- Hinge pin for the handle of a drive tray, joining two handle ears to a plastic knuckle between them.
- Datum: mid-height of the hinge; mm.
- Knuckle: bore 3.15, from -9.2 to 9.2, hollow between -6.2 and 6.2, where a coil spring with a 3.9 bore surrounds the pin.
- Ears: 3.1 holes, inner faces at ±9.3, outer faces at ±12, countersunk at 90 degrees to 5.2 below and 4.0 above.
- Nothing may stand outside the ears' faces.
- It goes in from below and must never come out. The handle must still turn freely through 48.5 degrees, 500 times.
- Load if the tray jams: 330 N across the pin, shared by the ears.
- Indoor air; 300,000 a year.

Shear is slight: 165 N at each ear over 7.1 mm² is 23 MPa. Bending decides. From the middle of a knuckle wall to the middle of an ear is 2.95, and 165 N × 2.95 mm = 487 N·mm on a section modulus of 2.65 mm³ is 184 MPa. Cold-drawn C10C yields at about 300 MPa, so the pin holds 1.6 times over; annealed, it would yield at about 180. What matters is a pin that is cheap, permanent and flush.

I cold-head it from cold-drawn C10C steel wire, still soft enough to form twice, don't anneal it afterwards, and plate it with zinc. The shank is 3.0, a slip fit of 0.1 in the ears and 0.15 in the knuckle, so the hinge turns without reaming.

The lower end has a countersunk head, 4.8 across, which lies inside its 5.2 seat. The upper end is plain when the pin goes in. It is then peened out to 3.6 inside the 4.0 countersink, which keeps the pin in without a clip or a groove. The blank is slightly long, to give the metal that spreads.

Finished, it is 23.75 long and ends inside both ear faces.

CAD program (CadQuery, mm):

```python
"""Pivot pin."""

import cadquery as cq

PIN = 3
PIN_CHAMFER = 4
PIN_FLARE = 3.6
PIN_HEAD, PIN_SINK = 4.8, 5.2
EAR_OUT = 12


def pin_profile(peened=True):
    """Half the pin's section, (r, z). Head and peened end lie in the ears' countersinks; the blank is longer by what peening spreads."""
    head, top = (PIN_SINK - PIN_HEAD) / 2 - EAR_OUT, EAR_OUT - (PIN_CHAMFER - PIN_FLARE) / 2
    end = [(PIN / 2, top - (PIN_FLARE - PIN) / 2), (PIN_FLARE / 2, top), (0, top)] if peened else [(PIN / 2, top + 0.1), (0, top + 0.1)]
    return [(0, head - 0.15), (PIN_HEAD / 2, head - 0.15), (PIN_HEAD / 2, head), (PIN / 2, head + (PIN_HEAD - PIN) / 2), *end]


peened = True

pin = cq.Workplane("XZ").polyline(pin_profile(peened)).close().revolve(360, (0, 0), (0, 1))

result = pin
```
